A light frame at the back of a disinfection robot carries its head; this is one of the frame's two outer posts. Zero is the middle of the post's foot.
- Foot on the body's top plate, frame top 582 above it.
- The frame is 35 deep. A rail 25 high at the foot and a bar 40 high at the top meet the post's inner side, 40 in from the frame's outer face.
- A bent cap, 1.2 thick and 35 deep, with an outside radius of 25, finishes the top outer corner flush.
- A side plate is held on the outer face by two M4 screws on the centre line, 18 and 89 up. There is no access from inside.
- A push of 100 N, forward or back, at the top.
- Weight this high and far back is unwelcome.
- 1,200 a year.

Length, depth and width are given, so the open questions are the wall and the top. The post is sawn from 40 x 35 S235 tube, which welds to rail, bar and cap.

With a 1.2 wall it weighs 0.8 kg; a 2 mm wall would make it 1.3 kg. The thin wall is strong enough. Above the upper screw the push has a lever of 493, so 49,300 N mm on a section modulus of about 1,960 mm³ gives 25 MPa.

The top is milled from both sides to the cap's inner curve, radius 23.8, and 1.2 lower than the frame's top. The cap then lies on the front and rear walls and ends flush. At its lower end the cut runs out through the outer wall in a radius of 4.

Two 6 mm holes in the outer wall take M4 rivet nuts, which are set from outside.

The part in build123d (millimetres):

```python
"""Upright."""

from build123d import *

RIVET_NUT = (6, 10.5)  # M4, with a reduced head
LENGTH = 560
SHEET = 1.2
TOP_Z = 367
FRAME_D, FRAME_TOP, FRAME_R, TUBE_R = 35, 949, 25, 2
TUBE_WALL = SHEET  # a light frame keeps the weight off the rear casters
FRAME_Y = LENGTH / 2 - FRAME_D / 2
UPRIGHT_W = 40
WELD_RUN_OUT = 4
GUSSET_ROW = 385
GUSSET_ON_FRAME = [(FRAME_Y, GUSSET_ROW), (FRAME_Y, 456)]


def moved_by(spots, offset_xy):
    return [(x + offset_xy[0], y + offset_xy[1]) for x, y in spots]


def holes(spots, d, plane=Plane.XY, depth=None):
    with Locations(plane), Locations(*spots):
        Hole(d / 2, depth)


def both(size):
    return (-size / 2, size / 2)


def across(section, plane, span, mode=Mode.ADD):
    """Extrudes a section that is drawn on the plane, over a span along the plane's normal."""
    extrude(plane.offset(span[0]) * section, span[1] - span[0], dir=plane.z_dir, mode=mode)


def box_section(w, h, wall):
    with BuildSketch() as section:
        RectangleRounded(w, h, TUBE_R)
        Rectangle(w - 2 * wall, h - 2 * wall, mode=Mode.SUBTRACT)
    return section.sketch


UPRIGHT_L = FRAME_TOP - TOP_Z


def upright_notch():
    """What is milled off the top of an upright, for the corner cap and its weld; +x is outward."""
    x, z, r = UPRIGHT_W / 2 - TUBE_WALL, UPRIGHT_L - FRAME_R, FRAME_R - TUBE_WALL
    with BuildSketch() as notch:
        with BuildLine():
            RadiusArc((x + WELD_RUN_OUT, z - WELD_RUN_OUT), (x, z), WELD_RUN_OUT)
            RadiusArc((x, z), (x - r, z + r), -r)
            Polyline((x - r, z + r), (-UPRIGHT_W, z + r), (-UPRIGHT_W, z + 2 * r), (UPRIGHT_W, z + 2 * r), (UPRIGHT_W, z - WELD_RUN_OUT), (x + WELD_RUN_OUT, z - WELD_RUN_OUT))
        make_face()
    return notch.sketch


with BuildPart() as upright:
    extrude(box_section(UPRIGHT_W, FRAME_D, TUBE_WALL), UPRIGHT_L)
    across(upright_notch(), Plane.XZ, both(2 * FRAME_D), Mode.SUBTRACT)
    holes(moved_by(GUSSET_ON_FRAME, (-FRAME_Y, -TOP_Z)), RIVET_NUT[0], Plane.YZ.offset(UPRIGHT_W / 2), TUBE_WALL + 1)

result = upright.part
```
